A small timber shelter for cats stands on four corner posts. This one joins the rear wall to the right wall and is also a leg. Heights are from the ground.

- The foot stands at 3 mm in a rubber cap, which grips the lowest 18 mm.
- Three rear rails, 20 mm thick, end 30 mm short of the house's right face. Their undersides are at 85, 468 and 807 mm. Each has a centred tenon 8.4 mm thick and 6.5 mm long, with a pilot for a 3.5 mm screw at 100, 488 and 824 mm. The lowest tenon starts at 92 mm.
- Wall boards 8 mm thick fill the spaces between the rails and enter the post by 6 mm.
- The right wall's frames, 20 mm thick and flush with the right face, butt against the post from the front. Their pilots are at 178, 441, 559 and 792 mm, 10 mm in from that face.
- The roof falls 5 degrees rearward and meets the post at 835 mm, mid-thickness.
- Load: 250 N downward. Outdoors, all year.
- 10,000 a year.

The neighbours leave a space 30 mm wide and 20 mm thick, so I fill it with one planed spruce section. Strength does not decide it: 250 N on the 540 mm² left beside the groove is under 0.5 MPa.

One groove, 8.6 mm wide and 7 mm deep, takes both the tenons and the boards, so the router needs a single pass. It runs out at the top, but stops in a round end at 88 mm. The lowest rail covers that end, and the leg below stays whole for the cap. Lips of 5.7 mm remain on each side.

Three countersunk 4 mm holes run through the 30 mm width to pull the rails' shoulders tight. Four more run through the 20 mm thickness from the rear face into the side frames. They sit 10 mm from the outer edge, clear of the groove. The top is sawn at 5 degrees to lie under the roof, and the edges are eased by 1 mm to hold paint.

The model, in OpenSCAD:

```openscad
// Rear right post.
//
// z = 0 is its foot, 3 mm above the ground. x = 0 is the house's right face,
// with the rear rails toward +x; the rear face looks toward -y.

$fn = 96;

DEPTH = 520;
HEIGHT = 880;
SLOPE = 5;
// frame sections and their eased edges
THICK = 20;
FACE = 30;
WIDE = 40;
EASE = 1;
BOTTOM_Z = 85;
MIDDLE_Z = 468;
BOARD_T = 8;
GROOVE = 7;
BOARD_SLOT = BOARD_T + 0.6;
FLOOR_Z = [106, 488];                              // undersides
PLANK_T = 9;
SLOT_GAP = 5;
LOWER_Z = FLOOR_Z[0] + 2 * PLANK_T + SLOT_GAP;     // underside of the lower right panel
SIDE_OPEN = FLOOR_Z[1] - LOWER_Z - 2 * FACE;
REAR_TOP_Z = MIDDLE_Z + WIDE + SIDE_OPEN;
CAP_FLOOR = 3;
RAIL_SCREW = 3.5;
WALL_SCREW = 3.5;
DRILL = 4;                                         // clearance hole for the screws
REAR_RAIL_Z = [100, MIDDLE_Z + WIDE / 2, 824];
REAR_RIGHT_Z = [178, 441, 559, 792];
REAR_GROOVES = [[BOARD_SLOT, BOTTOM_Z + GROOVE, REAR_TOP_Z + WIDE]];
eps = 0.01;

// Height of the wall tops.
function roof(y) = HEIGHT - (y + DEPTH / 2) * tan(SLOPE);

// A countersunk hole that starts at z = 0 and runs through depth toward +z.
module countersink(screw, depth) {
    translate([0, 0, -eps]) {
        cylinder(d = DRILL, h = depth + 2 * eps);
        cylinder(r1 = screw + eps, r2 = 0, h = screw + eps);
    }
}

// A post along z, its back edge at x = 0 and its grooved edge toward +x.
module upright(height, slope) {
    rise = THICK / 2 * tan(slope);
    difference() {
        linear_extrude(height + 2 * rise)
            hull() {
                translate([EASE, -THICK / 2])
                    square([FACE - 2 * EASE, THICK]);
                translate([0, EASE - THICK / 2])
                    square([FACE, THICK - 2 * EASE]);
            }
        translate([0, 0, height])
            rotate([slope, 0, 0])
                translate([-1, -THICK, 0])
                    cube([FACE + 2, 2 * THICK, THICK]);
    }
}

// Stopped grooves for an upright whose foot stands at base.
module rout(grooves, base) {
    for (g = grooves)
        hull()
            for (z = [g[1], g[2]])
                translate([FACE - GROOVE, 0, z - base])
                    rotate([0, 90, 0])
                        cylinder(d = g[0], h = GROOVE + eps);
}

difference() {
    upright(roof((DEPTH - THICK) / 2) - CAP_FLOOR, SLOPE);

    rout(REAR_GROOVES, CAP_FLOOR);

    for (z = REAR_RAIL_Z)
        translate([0, 0, z - CAP_FLOOR])
            rotate([0, 90, 0])
                countersink(RAIL_SCREW, FACE);

    for (z = REAR_RIGHT_Z)
        translate([THICK / 2, -THICK / 2, z - CAP_FLOOR])
            rotate([-90, 0, 0])
                countersink(WALL_SCREW, THICK);
}
```
